Each side of a gearbox needs a cover that carries a shaft bearing and an oil seal. Measure outward from the gearbox centre, along the shaft.

The gearbox face is at 55 mm, with a 0.8 mm shim on it. It has a 74 mm bore and four M5 threads, 16 mm deep, on an 84 mm circle. The face is 110 mm square. The ball bearing, 62 mm outside, lies from 36 to 50 mm; it is already on the shaft when the cover goes on. The seal is 52 x 65 x 8 and runs on a 52 mm collar that ends at 71 mm.

A separate trim ring, 97.85 mm across and 4 mm thick, hides the screws and ends level with the cover at 71 mm. An O-ring round its edge, 98.4 mm across before it is squeezed, holds it in the cover. The bearing loads are up to 400 N radially and 200 N along the shaft, at 1,500 rpm. Oil inside. 600 a year.

Everything except the screws is round and on one axis, so the cover is turned from aluminium 6061-T6 bar. At 400 N the metal is hardly loaded, and 600 a year does not call for a casting tool.

A 73.97 mm spigot centres it in the gearbox, with an O-ring groove at 47 mm. The 62 mm bearing seat has a sliding fit, because the cover is pushed over the bearing; a shoulder at 50 mm takes the thrust. The seal's seat is 65 mm, from 59 to 67 mm.

The 108 mm flange just stays inside the 110 mm face. Its front has a 98 mm recess, 4 mm deep, for the trim ring, with a tapered mouth. The M5 heads sink 5.5 mm below the recess floor, so the 5 mm heads stay clear of the ring, and 5.7 mm of flange remains under them.

The part in FreeCAD (millimetres):

```python
"""Output cover."""

import math
import FreeCAD as App
import Part
from FreeCAD import Vector

FIT = 0.03
SHIM = 0.8
GROOVE_W = 2.5
GROOVE_DEEP = 1.55
CUBE = 110
BOX_BORE = 74
BOX_CIRCLE = 84
BOX_GROOVE = 47
BOX_FACE = CUBE / 2 + SHIM
COVER_D = 108
COVER_END = 71
RING_D = 98
RING_T = 4
OUT_BEARING, OUT_SPAN, OUT_SEAL, COVER_BORE, COVER_SEAT = (35, 62, 14), 36, (52, 65, 8), 56, 61.5  # 6007
CLEAR = {4: (4.5, 7.5), 5: (5.5, 9), 6: (6.6, 11)}  # clearance hole and counterbore


def chamfered(section):
    """A half section of (diameter, z) corners; a third figure is the chamfer at that corner."""
    points = []
    for before, (d, z, *size), after in zip(section[-1:] + section, section, section[1:] + section):
        corner = Vector(d / 2, 0, z)
        for other in (before, after) if size else ():
            way = Vector(other[0] / 2, 0, other[1]) - corner
            way.normalize()
            points.append(corner + way * size[0])
        points += [] if size else [corner]
    return points


def turned(section):
    points = chamfered(section)
    face = Part.Face(Part.makePolygon(points + points[:1]))
    return face.revolve(Vector(0, 0, 0), Vector(0, 0, 1), 360)


def groove(d, other_d, start, width):
    return turned([(d, start), (other_d, start), (other_d, start + width), (d, start + width)])


def o_ring_groove(spigot, at):
    return groove(spigot - 2 * GROOVE_DEEP, spigot, at - GROOVE_W / 2, GROOVE_W)


def circle_of(d, count, start=0):
    return [(d / 2 * math.cos(a), d / 2 * math.sin(a)) for a in (math.radians(start + 360 * k / count) for k in range(count))]


BOX_SCREWS = circle_of(BOX_CIRCLE, 4, 45)
RING_AT, OUT_BACK = COVER_END - RING_T, OUT_SPAN + OUT_BEARING[2]
COVER_OUTSIDE = [(BOX_BORE - FIT, OUT_SPAN, 1), (BOX_BORE - FIT, BOX_FACE), (COVER_D, BOX_FACE, 0.3), (COVER_D, COVER_END, 0.5)]
COVER_INSIDE = [(RING_D + 0.8, COVER_END), (RING_D, COVER_END - 0.9), (RING_D, RING_AT), (OUT_SEAL[1], RING_AT, 0.5), (OUT_SEAL[1], RING_AT - OUT_SEAL[2]), (COVER_BORE, RING_AT - OUT_SEAL[2]),
                (COVER_BORE, OUT_BACK), (OUT_BEARING[1], OUT_BACK), (OUT_BEARING[1], OUT_SPAN, 0.5)]  # the seat is H7, and slides over its bearing

cover = turned(COVER_OUTSIDE + COVER_INSIDE)
cover = cover.cut(o_ring_groove(BOX_BORE, BOX_GROOVE))
for x, y in BOX_SCREWS:
    cover = cover.cut(Part.makeCylinder(CLEAR[5][0] / 2, RING_AT - BOX_FACE, Vector(x, y, BOX_FACE)))
    cover = cover.cut(Part.makeCylinder(CLEAR[5][1] / 2, RING_AT - COVER_SEAT, Vector(x, y, COVER_SEAT)))

result = cover
Part.show(result)
```
